The battery bay under our drone needs a floor, 150 a year. It carries two packs, 4.67 kg together, which slide in over it from the rear, and a 6 kg payload hung below. Jolts reach 3 g.

Datum is the middle of the bay, Y toward the rear. The bay measures 151 over its side walls and 224 from the front wall's outer face to the door. M3 threads wait above the floor at x = ±71: corner posts at y = -105 and 108, and wall cleats at y = -4 and 97. The payload's brackets lie against the underside, with M3 threads at x = ±40 and ±60, y = -105 and 97.

Accessories bolt on with M3 at a pitch of 10, from x = -60 to 60, in rows at y = -105, -4 and 97. We have no carbon sheet.

Packs and payload at 3 g pull down with 10.67 x 3 x 9.81 = 314 N. Eight screws into posts and cleats share it, 39 N each on average.

A flat panel with holes suits routing, so it is phenolic laminate, 152 x 224. That covers the edges of the side walls.

The packs slide over the screws that hold the payload's brackets, so those eight holes are countersunk from above. The countersink is 1.7 deep, which would cut right through a 1.5 sheet. At 3 mm it leaves 1.3 of straight hole under the head.

The three accessory rows have 13 holes each, all 3.4. The bracket holes are part of the two end rows, so they need no places of their own. Corner holes at the rear keep 2.3 mm of laminate to the edge.

The packs slide over the other 31 holes of the accessory rows as well. In a plain hole, an accessory's button head would stand 1.65 up in their way, and a nut still more. So these holes are countersunk from above like the brackets', 6.8 wide and 1.7 deep, which leaves 3.2 of laminate between neighbours; accessories hang below on countersunk screws.

The model, in build123d:

```python
"""Bay floor. Hangs on the four posts and on two cleats at each wall."""

from build123d import *

M3_CLEAR = 3.4
LEAD_IN = 0.5
CSK_D = 6.8
PLATE = 3  # leaves 1.3 of straight hole under a countersink
BAY_FRONT = -118.5
BAY_LENGTH = 224
BAY_HALF = 76
BAY_FLOOR = PLATE
BAY_END = PLATE  # front and door stop the packs; 1.5 in carbon
BAY_BACK = BAY_FRONT + BAY_LENGTH
POST = 8
POST_X = 71
POST_Y = (BAY_FRONT + BAY_END + POST / 2, BAY_BACK - POST / 2)
ROW_PITCH, ROW_HOLES, ROW_SPAN = 10, 13, 101
BAY_MID = POST_Y[0] + ROW_SPAN
BASE = (Align.CENTER, Align.CENTER, Align.MIN)
DOWN = (0, 0, -1)
SIDES = (1, -1)


def drilled(at, way, d, depth):
    with Locations(Plane(at, z_dir=way)):
        Cylinder(d / 2, depth, align=BASE, mode=Mode.SUBTRACT)


def sunk(at, way, d, depth=LEAD_IN):
    """A 45 degree lead-in or countersink at the mouth of a hole of diameter d."""
    with Locations(Plane(at, z_dir=way)):
        Cone(d / 2 + depth, d / 2, depth, align=BASE, mode=Mode.SUBTRACT)


def countersunk_hole(at, way, depth):
    drilled(at, way, M3_CLEAR, depth)
    sunk(at, way, M3_CLEAR, (CSK_D - M3_CLEAR) / 2)


POSTS = [(s * POST_X, y) for y in POST_Y for s in SIDES]
CLEATS = [(s * POST_X, BAY_MID + row * ROW_SPAN) for row in (0, 1) for s in SIDES]


def make_panel(width, height, thickness, holes, d=M3_CLEAR):
    with BuildPart() as panel:
        with BuildSketch():
            RectangleRounded(width, height, 1)
            with Locations(*holes):
                Circle(d / 2, mode=Mode.SUBTRACT)
        extrude(amount=thickness)
    return panel.part


BAY_CENTRE = BAY_FRONT + BAY_LENGTH / 2
rows = [((k - ROW_HOLES // 2) * ROW_PITCH, BAY_MID + row * ROW_SPAN - BAY_CENTRE) for row in (-1, 0, 1) for k in range(ROW_HOLES)]
with BuildPart() as floor:
    add(make_panel(2 * BAY_HALF, BAY_LENGTH, BAY_FLOOR, [(x, y - BAY_CENTRE) for x, y in POSTS + CLEATS]))
    for x, y in rows:  # brackets' and accessories' screws alike, since the packs slide over them
        countersunk_hole((x, y, BAY_FLOOR), DOWN, BAY_FLOOR)

result = floor.part
```
